Each channel of a twelve-channel air pipette needs one cylinder that holds the disposable tip below and the piston's seal above, 36,000 a year in all. From the lower end, the tip wants a cone of 4.75 mm that widens 0.07 mm per mm for 10 mm, and seats 7 mm deep; a rubber seal made for a 4.0 mm bore travels between 14.5 and 37.1 mm; and a frame holds the cylinder between shelves at 36.1 and 38 mm, with holes of 6.7 mm in the lower shelf, 3.6 mm in the upper, and 5.7 mm in a guide plate from 10.7 to 12.1 mm. Neighbours stand 9 mm away. Loading a tip pushes up with as much as 30 N, sample vapour gets inside, and the part is autoclaved at 121 °C.

Tip cone and barrel are one piece, so there is no joint to leak. Medical PP stands the vapour and the steam. The bore is moulded to size on a polished, parallel pin, because draft would change both the seal's grip and the volume. It runs from 13.8 mm to the top, with a chamfer to lead the seal in.

The mould parts at the flange, so no parting line crosses the cone where the tip seals. The cone's end is rounded by 1 mm to find the tip. Its air passage is 1.6 mm at the top and widens slightly downward, which leaves a wall of about 1.5 mm just above the rounding.

The barrel starts at 6.1 mm, a wall of 1.05 mm. The flange is 8.2 mm across, 0.8 mm clear of its neighbour, and 1.9 mm thick to fill the shelves' gap. Its top bears on about 26 mm², so 30 N gives 1.1 MPa. Chamfered rims lead it in.

The model, in build123d:

```python
"""Cylinder. Tip cone 200 and barrel in one; the cone's end is z = 0."""

from math import radians, tan
from build123d import *

ADD = Mode.ADD
RIB_DRAFT = 0.6
CONE_D, CONE_TAPER, CONE_L, NOSE_R, AIR_D = 4.75, 0.07, 10, 1, 1.6
BORE = 4
BORE_Z = 13.8
BARREL_D, CYLINDER_TOP, FLANGE_D, FLANGE_T, FLANGE_EDGE = 6.1, 38, 8.2, 1.9, 0.4


def lean(length, angle=RIB_DRAFT):
    return abs(length) * tan(radians(angle))


def turned(*outline, mode=ADD):
    """Revolves an outline of (radius, z) about the axis."""
    with BuildSketch(Plane.XZ) as section:
        Polygon(*outline, align=None)
    revolve(section.sketch.faces(), Axis.Z, mode=mode)


under, root = CYLINDER_TOP - FLANGE_T, (CONE_D + CONE_TAPER * CONE_L) / 2
with BuildPart() as cylinder:
    turned((AIR_D / 2 + lean(BORE_Z), 0), (CONE_D / 2, 0), (root, CONE_L), (root + 0.05, BORE_Z - 1.5), (BARREL_D / 2, BORE_Z - 0.8),
           (BARREL_D / 2 + lean(under - BORE_Z), under), (FLANGE_D / 2, under), (FLANGE_D / 2, CYLINDER_TOP), (BORE / 2 + 0.3, CYLINDER_TOP),
           (BORE / 2, CYLINDER_TOP - 0.8), (BORE / 2, BORE_Z), (AIR_D / 2, BORE_Z - 0.7))
    fillet(cylinder.edges().group_by(Axis.Z)[0].sort_by(SortBy.LENGTH)[-1], NOSE_R)
    chamfer(cylinder.edges().filter_by(GeomType.CIRCLE).group_by(SortBy.RADIUS)[-1], FLANGE_EDGE)  # leads it in between the shelves

result = cylinder.part
```
